A bundle of fine wires and air hoses, 11 mm thick, passes through the hollow shaft that drives a robot's forearm. The shaft spins at up to 3,430 rpm, so the bundle needs a guard tube that turns with the forearm instead.

Zero is the face inside the forearm from which the tube is pushed in; minus is toward the elbow. The forearm grips it in a 17.5 mm H7 bore, from −4.5 to 0. The shaft's bore is 18 mm, from −57.5 to −5, and a pulley continues the same bore to −64 and ends at −66. The heads of its six screws spin with it, reach to −67 and leave 18.5 mm free. Screw heads round the zero face leave 28 mm free.

A plastic bush clips over the last 3.5 mm at each end, to give the bundle a round lip. The bundle twists and slides inside through ±200°. 1,000 a year.

The tube has to fit between an 11 mm bundle and an 18 mm spinning bore. I turn it from 6061-T6 bar, with the outside finished while the bar is still solid, because the wall ends up only 0.9 mm thick.

Outside it is 17.3 mm, which leaves 0.35 mm of air to the shaft all round. The bore is 15.5 mm, so the bundle fills about half of it and can twist. The bore is PTFE coated against rubbing.

Only the 5 mm next to the zero face is thicker: a 0.8 mm taper to lead in, then 4.2 mm at 17.55 mm for the press fit. The thinner length ahead slides in freely. A 22.5 mm collar, 2 mm high, sets the depth and stays inside the screw heads.

The tube reaches to −72, 6 mm past the pulley and 5 mm past its screw heads, and 4 mm beyond the collar. Both ends leave room for the 3.5 mm bushes.

CAD program (CadQuery, mm):

```python
"""Roll liner."""

import cadquery as cq

PRESS = 0.05
ROLL_LINER = (17.5, 15.5, 72)
LINER_COLLAR = (2.5, 2)
LINER_NECK = 6  # beyond the seat, for the second bush
RELIEF = 0.2  # ahead of its seat, a pressed piece is this much under the size of its bore
EDGE_BREAK = 0.2

outside, bore, length = ROLL_LINER
wide, high = LINER_COLLAR
thin_r = (outside - RELIEF) / 2
seat_r = (outside + PRESS) / 2
collar_r = outside / 2 + wide
bore_r = bore / 2

# closed profile of (radius, z), with every outer corner chamfered
profile = [
    (thin_r - EDGE_BREAK, -length),
    (thin_r, -length + EDGE_BREAK),
    (thin_r, -5),
    (seat_r, -5 + 4 * EDGE_BREAK),  # lead-in of a press seat
    (seat_r, 0),
    (collar_r - EDGE_BREAK, 0),
    (collar_r, EDGE_BREAK),
    (collar_r, high - EDGE_BREAK),
    (collar_r - EDGE_BREAK, high),
    (thin_r, high),
    (thin_r, LINER_NECK - EDGE_BREAK),
    (thin_r - EDGE_BREAK, LINER_NECK),
    (bore_r + EDGE_BREAK, LINER_NECK),
    (bore_r, LINER_NECK - EDGE_BREAK),
    (bore_r, -length + EDGE_BREAK),
    (bore_r + EDGE_BREAK, -length),
]

result = (
    cq.Workplane("XZ")
    .polyline(profile)
    .close()
    .revolve(360, (0, 0, 0), (0, 1, 0))
)
```
